- Front mask of a toy hedgehog: it carries the eyes and surrounds a moving nose.
- Datum: middle of the hood's cross axis; x ahead, z up. The hood passes at radius 60.
- Its edge meets dome and belly along (x, z) = (33.2, -6), (31, 15), (32, 26), (41, 31), (47, 29).
- A frame behind it has its flat front at x = 39.5, 1.6 thick, reachable from the rear.
- Two lenses show 10.6 across at y ±21.6, z 12.2. They go in from behind, have 28° conical flanks and are 12.7 across at the back. A 67 N pull must not bring them out.
- The nose is an oval of 17 × 8.6 on y 0, z 0 and slides along x.
- A foil of 18 (across) × 16 lies flat inside the forehead at x = 46.8, z 19.2, and senses touch through the plastic.
- Indoor use, falls of 1 m; 200,000 a year.

Children look at this piece first, so nothing may fasten it from the front. Two 4.2 mm bosses run back to the frame at y ±13, z 22, with 1.6 mm pilots for tapping screws from behind.

The mask is a 1.6 mm shell of injection-moulded ABS that carries on the body's curve, with a snout swelling 6.5 mm from it. Inside and outside swell alike along x, so the wall thins on the snout's steep flanks, to about 1.1 mm under the nose; the 1 m falls must be tried on that spot too. At about x = 56 the snout stays inside the hood's 60.

The eye seats are cones that narrow towards the front, to 10.7 at the surface. A lens 12.7 across at the back can't be pulled through, whatever the glue does.

The nose gets 0.35 mm all round, enough to slide without rubbing.

The foil needs a flat, but the forehead is curved. I fill the inside locally to a flat land of 19 × 17, which leaves about 2 mm of plastic in front of the foil.

CAD program (build123d, mm):

```python
"""Face."""

import math
from functools import cache
from build123d import *

def sin(degrees):
    return math.sin(math.radians(degrees))


def cos(degrees):
    return math.cos(math.radians(degrees))


DRAFT = 0.6
WALL = 1.6
PILOT = 1.6
BOSS = 4.2
DOME_R = 58
BODY_HALF = 44
DOME_FULL = 2.8
BODY_OUTLINE = [
    *[(DOME_R * cos(a), DOME_R * sin(a), DOME_FULL) for a in range(180, 44, -15)],
    (46.3, 34.5, 2.8), (49, 27, 2.75), (49, 19, 2.65), (49, 12, 2.5), (49.3, 6, 2.4), (49.6, 1, 2.3), (49, -3.5, 2.2), (46.6, -8.3, 2.15), (40, -11.7, 2.1), (32, -13.7, 2.1),
    (21, -18.5, 2.1), (7, -22, 2.2), (-10, -23, 2.3), (-28, -22.5, 2.4), (-43, -20, 2.5), (-52.5, -15, 2.6), (-57, -8, 2.7),
]
BODY_WIDEST = (12, 16)  # x, z; on the seam, so that dome and belly both leave their moulds
SNOUT, SNOUT_WIDE, SNOUT_HIGH, SNOUT_Z = 6.5, 17, 6.5, -1
FACE_EDGE = [(35, -25), (33.2, -6), (32, 4.5), (31, 15), (32, 26), (35, 30), (41, 31), (47, 29), (70, 20)]
FOIL_SIZE = (16, 18)
FOIL_CORNER = 6
BROW = (46.8, 0, 19.2)  # middle of the touch foil's flat inside the forehead, which the hood never covers
EYE_Y, EYE_Z, EYE_D = 21.6, 12.2, 10.6
FRAME_FRONT = 39.5
FACE_SCREWS = [(FRAME_FRONT - WALL, side * 13, 22) for side in (-1, 1)]
NOSE_SIZE = (17, 8.6)
UP = (0, 0, 1)
LEFT = (0, 1, 0)
AHEAD = (1, 0, 0)


def post(at, d, length, way=UP, draft=DRAFT):
    """A round boss or hole, d across at its start, that narrows along its way."""
    place = Plane(at, z_dir=way)
    return Solid.make_cone(d / 2, d / 2 - length * math.tan(math.radians(draft)), length, place) if draft else Solid.make_cylinder(d / 2, length, place)


def skin(rings):
    """A smooth solid through closed rings of points."""
    return Solid.make_loft([Wire([Edge.make_spline(ring, periodic=True, parameters=list(range(len(ring) + 1)))]) for ring in rings])


def inset(outline, by):
    """A clockwise outline, moved inward."""
    moved = []
    for before, here, after in zip(outline[-1:] + outline[:-1], outline, outline[1:] + outline[:1]):
        way = (Vector(here[:2]) - Vector(before[:2])).normalized() + (Vector(after[:2]) - Vector(here[:2])).normalized()
        way = way.normalized() * by
        moved.append((here[0] + way.Y, here[1] - way.X, *here[2:]))
    return moved


def barrel(outline, half, centre=(0, 0), drift=(0, 0), swell=None, draft=0):
    """A side outline (x, z, fullness) that shrinks towards its centre on both sides, as a superellipse does."""
    rings = []
    for turn in (-82, -73, -63, -52, -41, -30, -20, -12, -6, 0, 6, 12, 20, 30, 41, 52, 63, 73, 82):
        y = half * sin(turn) / (cos(turn) ** DOME_FULL + abs(sin(turn)) ** DOME_FULL) ** (1 / DOME_FULL)
        ring = []
        for x, z, full in outline:
            k = (1 - abs(y / half) ** full) ** (1 / full)
            x += swell(x, y, z) if swell else 0
            u, w = (c + k * (v - c) + d * (1 - k) ** 2 for v, c, d in zip((x, z), centre, drift))
            ring.append((u, y * (1 - w * math.tan(math.radians(draft)) / half), w))
        rings.append(ring)
    return skin(rings)


def across(points, y0=-90, y1=90, curve=()):
    """A prism along y. Its side outline runs smoothly through curve, then straight through points."""
    with BuildPart() as prism:
        with BuildSketch(Plane.XZ.offset(-y0)):
            with BuildLine():
                if curve:
                    Spline(*curve)
                    Polyline(curve[-1], *points, curve[0])
                else:
                    Polyline(*points, close=True)
            make_face()
        extrude(amount=y1 - y0, dir=LEFT)
    return prism.part.solid()


@cache
def body_skin(depth=0):
    """The body's outside, or the surface that lies so deep under it."""
    def snout(x, y, z):
        return SNOUT * math.exp(-(y / SNOUT_WIDE) ** 2 - ((z - SNOUT_Z) / SNOUT_HIGH) ** 2) * (x > 0)
    return barrel(inset(BODY_OUTLINE, depth), BODY_HALF - depth, drift=BODY_WIDEST, swell=snout)


def face_zone(grow=0):
    edge = inset(FACE_EDGE + [(70, -25)], -grow)[:-1]
    return across([(99, edge[-1][1]), (99, -99), (edge[0][0], -99)], curve=edge)


def buried(features, within):
    """Bosses and ribs, ended inside the wall that they stand on."""
    return [solid for feature in features for solid in feature.intersect(within).solids()]


@cache
def eye_plane(side):
    """On the face, at the middle of an eye, looking out."""
    point, normal = max(body_skin().find_intersection_points(Axis((0, side * EYE_Y, EYE_Z), AHEAD)), key=lambda hit: hit[0].X)
    return Plane(point, x_dir=normal.cross(Vector(UP)), z_dir=normal if normal.X > 0 else -normal)


def eye_seat(side, more=0):
    return post(eye_plane(side).from_local_coords((0, 0, -3)), EYE_D + 6 * math.tan(math.radians(28)) + 0.1 + more, 5, eye_plane(side).z_dir, 28)


def nose_opening(more=0):
    with BuildPart() as opening:
        with BuildSketch(Plane.YZ.offset(46)):
            Ellipse(NOSE_SIZE[0] / 2 + 0.35 + more, NOSE_SIZE[1] / 2 + 0.35 + more)
        extrude(amount=14)
    return opening.part


with BuildPart() as face:
    add(body_skin())
    add(body_skin(WALL), mode=Mode.SUBTRACT)
    add(face_zone(), mode=Mode.INTERSECT)
    with BuildSketch(Plane.YZ.offset(BROW[0])) as land:  # flat for the brow electrode
        with Locations(BROW[1:]):
            RectangleRounded(FOIL_SIZE[1] + 1, FOIL_SIZE[0] + 1, FOIL_CORNER + 0.5)
    add(buried([extrude(land.sketch, 5, mode=Mode.PRIVATE), *(post((FRAME_FRONT, y, z), BOSS, 12, AHEAD, -DRAFT) for _, y, z in FACE_SCREWS)], body_skin(WALL / 2)))
    add([post((FRAME_FRONT, y, z), PILOT, 7, AHEAD) for _, y, z in FACE_SCREWS], mode=Mode.SUBTRACT)
    add([eye_seat(-1), eye_seat(1), nose_opening()], mode=Mode.SUBTRACT)

result = face.part
```
